This bracket holds the fixed lower pivot of a levelling rod on a robot's turret. Take the pivot axis and the turret's mounting face as datums, with the rod in front of that face: the face has M8 threads 203.2, 227.2 and 251.2 mm below the axis, in columns 14.8 ahead of it (to the left, seen from the rod) and 23.2 behind, and 8 mm dowels 4.2 behind it at 215.2 and 239.2 below; the turret's own metal lies in front of the face up to 186 below the axis, and behind the face it leaves the foot room only to 31.8 ahead of the axis and 272.2 below it. The pivot pin has a 70 mm flange that seats 9 in front of the face, a 26 mm spigot 16 long and six M8 threads on a 54 circle, the first straight behind the axis, with a 5 mm dowel that stands 5 out on the same circle, 30 degrees above that thread, and the rod's eye starts 36 in front; in a run-on the rod, leaning 35 degrees back, pushes down with about 14.6 kN at 66 in front, and 200 are made a year.

The rod pushes well in front of the mounting face and more than 200 mm above the screws, so the post is bent in two directions at once. It needs depth, while the turret's metal keeps it behind the face at the foot.

I cast it in A356-T6 in sand, since a die would not pay at 200 a year. The foot is 38 mm thick and takes six M8 screws from behind. Two reamed dowel holes fix the pivot's place, because the rod's geometry depends on it. Above the turret's edge the body steps forward to a round head of 90 mm.

The head has a 70.4 mm recess, 24 deep, for the pin's flange, and its face ends 3 short of the rod's eye. A boss on the back lengthens the spigot's bore to 24, and a rib joins that boss to the foot. A shallow front pocket takes out metal ahead of the rib. The run-on load still has to be tested. Screws and dowels alone would not hold it: the rod's forward part, 8.4 kN at 227 above the middle of the screws, twists the foot with 1.9 kN m, of which friction under six M8 screws of class 8.8 holds about 0.4. The rest would put some 60 kN on each 8 mm dowel, over 1200 MPa in shear, which no dowel bears. So the four corner screws have hardened steel sleeves round them, 14 outside, 9 inside and 28 long, in seats bored 21 deep in the foot. The sleeves stand 30.6 from their middle: the twist puts 15.5 kN on each even without friction, and with a quarter of the rod's push, 3.7, each takes at most 20 kN, about 220 MPa in shear. Most of their length is in the foot, because its aluminium is soft and has to keep them from tilting.

I ask the turret's designer for seats 14 wide and 8 deep round the same four threads, bored like mine in one setting with the dowel holes; without them the foot cannot close on the face. Together the seats are 1 deeper than the sleeves are long, so that it does close. The screws are 55 long, to keep 9 of thread in the turret.

CAD program (build123d, mm):

```python
"""Post.

The origin is on the pivot axis, 72 behind the turret's mounting face; X runs to the robot's rear, Y up and Z toward the rod.
"""

import math
from collections import namedtuple
from functools import cache
from build123d import *

SHOULDER_AHEAD, SHOULDER_HEIGHT = 200, 500
REAR_CRANK, REAR_CRANK_ANGLE = 405, 23
DRAFT, POCKET_DRAFT = 1.5, 8
LEAD_IN = 0.8
DOWEL, PIN_DOWEL = (8, 20), (5, 10)  # each is pressed in by half its length
PITCH = {3: 0.5, 4: 0.7, 5: 0.8, 6: 1, 8: 1.25, 10: 1.5, 12: 1.75, 14: 2, 16: 2, 20: 2.5}
CLEARANCE = {3: 3.4, 4: 4.5, 5: 5.5, 6: 6.6, 8: 9, 10: 11, 12: 13.5, 14: 15.5, 16: 17.5}
DRILL_POINT = 140
UP = Vector(0, 0, 1)


def polar(radius, angle, z=0):
    return Vector(radius * math.cos(math.radians(angle)), radius * math.sin(math.radians(angle)), z)


def evenly(count, first=0):
    return [first + 360 * k / count for k in range(count)]


def ring(place, circle, angles, z=0):
    """Points on a pitch circle round the z axis of a place."""
    return [(place * Pos(polar(circle / 2, angle, z))).position for angle in angles]


def grid(place, xs, ys, z=0):
    return [(place * Pos(x, y, z)).position for x in xs for y in ys]


def along(place, z=0):
    return (place * Pos(0, 0, z)).position


def way_of(place):
    return Plane(place).z_dir


def facing(point, way):
    return Location(Plane(point, z_dir=way))


HERE = Location()
REAR_TIP = Pos(polar(REAR_CRANK, REAR_CRANK_ANGLE))
HUB = Pos(-SHOULDER_AHEAD, SHOULDER_HEIGHT)
Spot = namedtuple("Spot", "circle angle")
POST_SEAT = 72
POST_SCREWS, POST_DOWELS = ((158, 196), (407, 431, 455)), ((177,), (419, 443))
SLEEVE_SEAT = (14, 21)  # diameter and depth; the sleeves round the corner screws are 28 long, and their other ends sit in seats 8 deep in the turret
POST_PARTING, POST_FACE, POST_FOOT_BACK, POST_HEAD_BACK, POST_HEAD_RADIUS, PIN_BOSS_FACE = 71, 88, 34, 70, 45, 105
POST_OUTLINE = [(-28, -266, 12), (38, -266, 12), (40, -180), (43, 0), (-43, 0), (-27, -90, 300), (-28, -180)]
POST_RIB, POST_RIB_BACK, POST_BOSS_RADIUS, POST_BOSS_BACK = [(-17, -180), (34, -180), (34, -41, 6), (-17, -41, 6)], 44, 37, 57
POST_POCKET, POST_STEP = [(-16, -168, 9), (29, -168, 9), (32, -66, 9), (-16, -66, 9)], -182
PIN_SPIGOT = 26
PIN_FLANGE = 70
PIN_SUNK = 24
PIN_CIRCLE = 54


def outline(corners):
    """A face from its corners (x, y), or (x, y, radius) where they are rounded."""
    with BuildSketch(mode=Mode.PRIVATE) as sketch:
        clockwise = sum(a[0] * b[1] - a[1] * b[0] for a, b in zip(corners, corners[1:] + corners[:1])) < 0
        Polygon(*[c[:2] for c in (corners[::-1] if clockwise else corners)], align=None)
        for x, y, radius in (c for c in corners if len(c) == 3):
            fillet(sketch.vertices().sort_by_distance((x, y, 0))[0], radius)
    return sketch.face()


def disc(radius, place=HERE):
    return Face(Wire.make_circle(radius)).moved(place)


def drafted(face, z0, z1, edge=0, draft=DRAFT):
    """The face at z0, drawn to z1 with draft; edge rounds the far rim."""
    face = face.moved(Pos(0, 0, -face.center().Z))
    solid = Solid.extrude_taper(face, (0, 0, abs(z1 - z0)), draft)
    if edge:
        solid = solid.fillet(edge, solid.faces().sort_by(Axis.Z)[-1].edges())
    return (solid if z1 > z0 else solid.mirror(Plane.XY)).moved(Pos(0, 0, z0))


def parted(face, z0, parting, z1, edge=0, draft=DRAFT):
    """A body that narrows both ways from the mould's parting."""
    return drafted(face, parting, z0, edge, draft).fuse(drafted(face, parting, z1, edge, draft))


def straight(face, z0, z1, place=HERE):
    return Solid.extrude(face.moved(Pos(0, 0, z0 - face.center().Z)), (0, 0, z1 - z0)).moved(place)


def spun(corners, place=HERE):
    """A solid of revolution from the corners (r, z) or (r, z, radius) of its half section."""
    return Solid.revolve(outline(corners).moved(Rot(90, 0, 0)), 360, Axis.Z).moved(place)


Holes = namedtuple("Holes", "kind mouths out d depth")


def pilot_depth(row):
    """How deep the drill's full diameter goes ahead of a tap or reamer."""
    return row.depth + (3 * PITCH[row.d] if row.kind == "tap" else 1.5)


def pilot_size(row):
    return round(row.d - PITCH[row.d], 2) if row.kind.startswith("tap") else round(row.d - 0.2, 1)


def hole_section(row):
    r, end = row.d / 2, -row.depth
    point = lambda radius, z: [(radius, z), (0, z - radius / math.tan(math.radians(DRILL_POINT / 2)))]
    if row.kind == "seat":
        return [(0, 0), (r + LEAD_IN, 0), (r, -LEAD_IN), (r, end), (0, end)]
    if row.kind in ("tap", "ream"):
        return [(0, 0), (r, 0), (r, end), (pilot_size(row) / 2, end), *point(pilot_size(row) / 2, -pilot_depth(row))]
    return [(0, 0), (r, 0), *(point(r, end) if row.kind == "drill" else [(r, end), (0, end)])]


def cut_holes(table):
    """Feature: all holes of a table."""
    for row in table:
        cutter = spun(hole_section(row))
        with Locations(*[facing(mouth, row.out) for mouth in row.mouths]):
            add(cutter, mode=Mode.SUBTRACT)


def coaxial(place, *steps):
    """Rows for a stepped bore into the z axis of a place; a step is (kind, diameter, z of its mouth, z of its floor)."""
    return [Holes(kind, [along(place, mouth)], way_of(place) * math.copysign(1, mouth - floor), d, abs(mouth - floor)) for kind, d, mouth, floor in steps]


def circled(kind, d, place, circle, angles, mouth, floor):
    """A row for holes on a pitch circle round the z axis of a place."""
    return Holes(kind, ring(place, circle, angles, mouth), way_of(place) * math.copysign(1, mouth - floor), d, abs(mouth - floor))


def spotted(kind, d, place, spot, mouth, floor):
    """A row for one hole round the z axis of a place."""
    return circled(kind, d, place, spot.circle, [spot.angle], mouth, floor)


def dowel_hole(place, spot, face, way, dowel=DOWEL, room=1):
    """Into a face, up (way 1) or down (-1) the z axis of a place; the hole that a dowel is pressed into has no room under it."""
    return spotted("ream", dowel[0], place, spot, face, face + way * (dowel[1] / 2 + room))


PIN_CLOCK = Spot(PIN_CIRCLE, 30)


def pin_holes(place, boss_face, back):
    """The seat of a rod pin in a boss, its six screws and its dowel; the boss faces up the z axis of the place."""
    seat = boss_face - PIN_SUNK
    return [*coaxial(place, ("seat", PIN_FLANGE + 0.4, boss_face, seat), ("seat", PIN_SPIGOT, seat, back)), circled("through", CLEARANCE[8], place, PIN_CIRCLE, evenly(6), seat, back),
            dowel_hole(place, PIN_CLOCK, seat, -1, PIN_DOWEL)]


@cache
def post_shell():
    with BuildPart() as post:
        add(parted(outline(POST_OUTLINE), POST_FOOT_BACK, POST_PARTING, POST_FACE, 2.5))
        back = [(POST_STEP, POST_FOOT_BACK - 1), (-52, POST_HEAD_BACK - 6), (-44, POST_HEAD_BACK + 0.5), (10, POST_HEAD_BACK + 0.5), (10, 0), (POST_STEP, 0)]
        add(straight(outline(back), -60, 60, Location(Plane.YZ)), mode=Mode.SUBTRACT)
        add(drafted(outline([(-60, -290), (70, -290), (70, POST_STEP), (-60, POST_STEP)]), POST_FACE + 1, POST_SEAT, 0, POCKET_DRAFT), mode=Mode.SUBTRACT)
        add(drafted(outline(POST_POCKET), POST_FACE + 0.5, POST_SEAT + 2, 4, POCKET_DRAFT), mode=Mode.SUBTRACT)
        add(parted(disc(POST_HEAD_RADIUS), POST_HEAD_BACK, POST_PARTING, PIN_BOSS_FACE))
        add(drafted(outline(POST_RIB), POST_PARTING, POST_RIB_BACK, 2))
        for plan in (disc(POST_BOSS_RADIUS), outline(POST_RIB).moved(Pos(0, POST_BOSS_RADIUS))):
            add(drafted(plan, POST_PARTING, POST_BOSS_BACK))
    return post.part


ON_POST = (HUB * REAR_TIP).inverse()
POST_HOLES = [
    *pin_holes(HERE, PIN_BOSS_FACE, POST_BOSS_BACK),
    Holes("through", grid(ON_POST, *POST_SCREWS, POST_SEAT), UP, CLEARANCE[8], POST_SEAT - POST_FOOT_BACK),
    Holes("ream", grid(ON_POST, *POST_DOWELS, POST_SEAT), UP, 8, 15),
    Holes("seat", grid(ON_POST, POST_SCREWS[0], POST_SCREWS[1][::2], POST_SEAT), UP, *SLEEVE_SEAT),  # the sleeves bear the twist of a run-on
]

with BuildPart() as post:
    add(post_shell())
    cut_holes(POST_HOLES)

result = post.part
```
